A ball magazine leans back from a flat deck at 59 degrees, and it stands on two of these pieces alone. Make 20,000 a year.

Take as datum the line where the deck's top meets the underside of the sloping support plates. The deck's M3 screws come up from below, 4.25 and 14.25 mm in front of that line. The support plates' M3 screws come down from above, 6.9 and 16.9 mm up the slope from it. There is no room for nuts, and pupils will undo the screws many times.

Someone will push the magazine. Allow 8 N in all, square to the slope and 151 mm up it from the datum, shared equally by the two pieces. They must spring back without a set.

The push sets everything here. Each bracket takes 4 N, and the worst place is the deck screw nearest the bend, 153 mm from the load: 612 N mm.

A strip 8 mm wide and 1.5 thick, less a 3 mm tapped hole, has a section modulus of 5 x 1.5² / 6 = 1.88 mm³. That makes 327 MPa. Ordinary deep-drawing steel yields below 280 and would stay bent, so I use S355, with 8 percent in hand.

The harder steel needs a gentler bend, so the inner radius is 2.25 mm, one and a half times the thickness. The bend ends 2.1 mm from the corner, well clear of the first hole's edge at 4.5.

Foot and leg are alike: 20 mm long, with M3 threads 6, 11 and 16 mm from the outer corner. That corner lies 1.75 mm behind the datum, because the support plates rest on top of the leg. Either end can serve as the foot. It is stamped and nickel plated.

CAD program (build123d, mm):

```python
"""Ramp bracket. The origin is on the outer corner, 1.75 mm behind the datum; x points forward along the deck, z up from its top."""

import math
from build123d import *

PITCH = 10  # hole grid
STEP = PITCH / 2
SHEET, BEND_R = 1.2, 1  # default strip thickness and inner radius; this bracket has its own, below
LEG_CORNER = 1
RAMP_SHEET, RAMP_BEND_R, RAMP_WIDTH = 1.5, 2.25, 8  # in S355 the pair carries 8.7 N, 151 mm up the slope, without a set
RAMP_LEG = 20
RAMP_HOLES = [6 + STEP * k for k in range(3)]
SLOPE = 59  # of the magazine, set by these brackets
M3 = 3


def cos(degrees):
    return math.cos(math.radians(degrees))


def sin(degrees):
    return math.sin(math.radians(degrees))


def leg_plane(bend):
    return Plane(origin=(0, 0, 0), x_dir=(-cos(bend), 0, sin(bend)), z_dir=(sin(bend), 0, cos(bend)))


def bracket(width, foot, leg, bend, foot_holes, leg_holes, hole, lines=(0,), sheet=SHEET, radius=BEND_R):
    """A strip whose leg is bent up from the flat by so many degrees."""
    tangent = (radius + sheet) * sin(bend / 2) / cos(bend / 2)
    with BuildPart() as part:
        for plane, length, holes in ((Plane.XY, foot, foot_holes), (leg_plane(bend), leg, leg_holes)):
            with BuildSketch(plane) as flange:
                with Locations((tangent, 0)):
                    Rectangle(length - tangent, width, align=(Align.MIN, Align.CENTER))
                fillet(flange.vertices().group_by(Axis.X)[-1], LEG_CORNER)
                with Locations([(x, y) for x in holes for y in lines]):
                    Circle(hole / 2, mode=Mode.SUBTRACT)
            extrude(amount=sheet)
        with BuildSketch(Plane.YZ.offset(tangent)):
            Rectangle(width, sheet, align=(Align.CENTER, Align.MIN))
        revolve(axis=Axis((tangent, 0, radius + sheet), (0, 1, 0)), revolution_arc=bend)
    return part.part


RAMP_BRACKET = dict(width=RAMP_WIDTH, foot=RAMP_LEG, leg=RAMP_LEG, bend=SLOPE, foot_holes=RAMP_HOLES, leg_holes=RAMP_HOLES, hole=M3,  # tapped
                    sheet=RAMP_SHEET, radius=RAMP_BEND_R)

result = bracket(**RAMP_BRACKET)
```
